- Drives a gripper's wedge, up and down, on 3 to 8 bar; 1,900 N at most.
- Datum: the rim's underside at the lowest position, on the axis.
- Cylinder: bore 55, roof at 20.9. An air passage opens at the roof, down to 19.65; the seal must not cross it.
- Lower stop: a ring face from 50 to 56 across at 0; inside it a pocket 27 across and 3.7 deep.
- Upper stop: a bush 21 across, its face at 15.8, to be met after 11.6 of stroke.
- Rod: 12.94 across, ending in a nose 9.96 across and 2.25 long, with an M6 thread up its axis; O-ring 10 × 1 round the nose.
- Stock items to carry: O-ring 50 × 2.5, split guide ring 2.4 × 1.55, magnet ring 48 × 42 × 3 for switches outside.
- 300 a year.

The two stops fix the middle of the piston: its floor must lie at 15.8 − 11.6 = 4.2 mm. The rim rises to 9 mm, so a 22 mm dish swallows the bush and the cylinder stays short.

It is turned from 6061-T6, which is light and does not disturb the magnet's field. The rim is 54.6 mm across, 0.2 mm clear of the bore when centred, so only guide ring and seal touch it. Rim, grooves and nose seat are turned in one chucking to run true.

The guide ring sits low and the seal above it. At the top of the stroke the seal groove ends at 19.55 mm, just short of the air passage. The groove squeezes the 2.5 mm cord by 14%.

A 26 mm hub reaches 3.2 mm down into the pocket. It gives the countersunk M6 head enough metal under the rod's nose. The magnet lies in a seat on top, near the bore.

The model, in CadQuery:

```python
"""Piston. The origin lies in the underside of its rim, which is its lower stop face."""

import cadquery as cq

EDGE = 0.3  # broken edges and lead-ins
CLEAR = {3: 3.4, 4: 4.5, 6: 6.6, 8: 8.5}
BODY_Z = 5.5
BORE_D = 55
MOUTH_Z, BORE_Z = 6.7, 8.2  # the cone between them leads the piston seal in
PISTON_STROKE = 11.6
FLOOR_Z = 31
BUSH_FLANGE_D, BUSH_L = 21, 8.5
BUSH_Z = FLOOR_Z - BUSH_L
PILOT_H = MOUTH_Z - BODY_Z
PISTON_Z = BODY_Z + PILOT_H
PISTON_D = BORE_D - 0.4  # only the guide ring and the seal touch the bore
PISTON_H = 9
PISTON_HUB_D, PISTON_HUB_H = 26, 3.2
DISH_D, DISH_Z = BUSH_FLANGE_D + 1, BUSH_Z - PISTON_STROKE - PISTON_Z  # its floor stops on the rod bush
BAND_GROOVE_D, BAND_GROOVE_W, BAND_GROOVE_Z = 51.8, 2.5, BORE_Z - PISTON_Z
PISTON_GROOVE_D, PISTON_GROOVE_W, PISTON_GROOVE_Z = 50.7, 3.15, 4.8  # the seal never crosses a port, even as it is put in
MAGNET_OD = 48
MAGNET_T = 3
MAGNET_SEAT_D, MAGNET_Z = MAGNET_OD + 0.1, PISTON_H - MAGNET_T
NOSE_RING, NOSE_RING_SEAT_D = (10, 1), 12.6  # lies round the rod's nose, and holds air from either side
NOSE_SEAT_D, NOSE_L = NOSE_RING[0], 2.25
MAIN_M = 6
FACE_RING_DEPTH = 0.75  # for all cords of 1 mm
SINK_D = {4: 9.4, 6: 13.8}


r, hub, seat, dish = PISTON_D / 2, PISTON_HUB_D / 2, MAGNET_SEAT_D / 2, DISH_D / 2
piston = (
    cq.Workplane("XZ")
    .polyline([
        (0, -PISTON_HUB_H), (hub - EDGE, -PISTON_HUB_H), (hub, EDGE - PISTON_HUB_H), (hub, 0),
        (r - EDGE, 0), (r, EDGE), (r, PISTON_H - EDGE), (r - EDGE, PISTON_H),
        (seat + EDGE, PISTON_H), (seat, PISTON_H - EDGE), (seat, MAGNET_Z),
        (dish + MAGNET_Z - DISH_Z, MAGNET_Z), (dish, DISH_Z), (0, DISH_Z),
    ])
    .close()
    .revolve(360, (0, 0, 0), (0, 1, 0))
)
for d, w, z in ((BAND_GROOVE_D, BAND_GROOVE_W, BAND_GROOVE_Z), (PISTON_GROOVE_D, PISTON_GROOVE_W, PISTON_GROOVE_Z)):
    piston = piston.cut(cq.Workplane("XY", origin=(0, 0, z)).circle(BORE_D / 2).circle(d / 2).extrude(w))

piston = (
    piston
    .faces(">Z").workplane(offset=DISH_Z - PISTON_H, origin=(0, 0, PISTON_H))
    .cboreHole(NOSE_SEAT_D, NOSE_RING_SEAT_D, FACE_RING_DEPTH, NOSE_L)
    .faces("<Z").workplane(origin=(0, 0, -PISTON_HUB_H))
    .cskHole(CLEAR[MAIN_M], SINK_D[MAIN_M], 90, PISTON_H)
)

result = piston
```
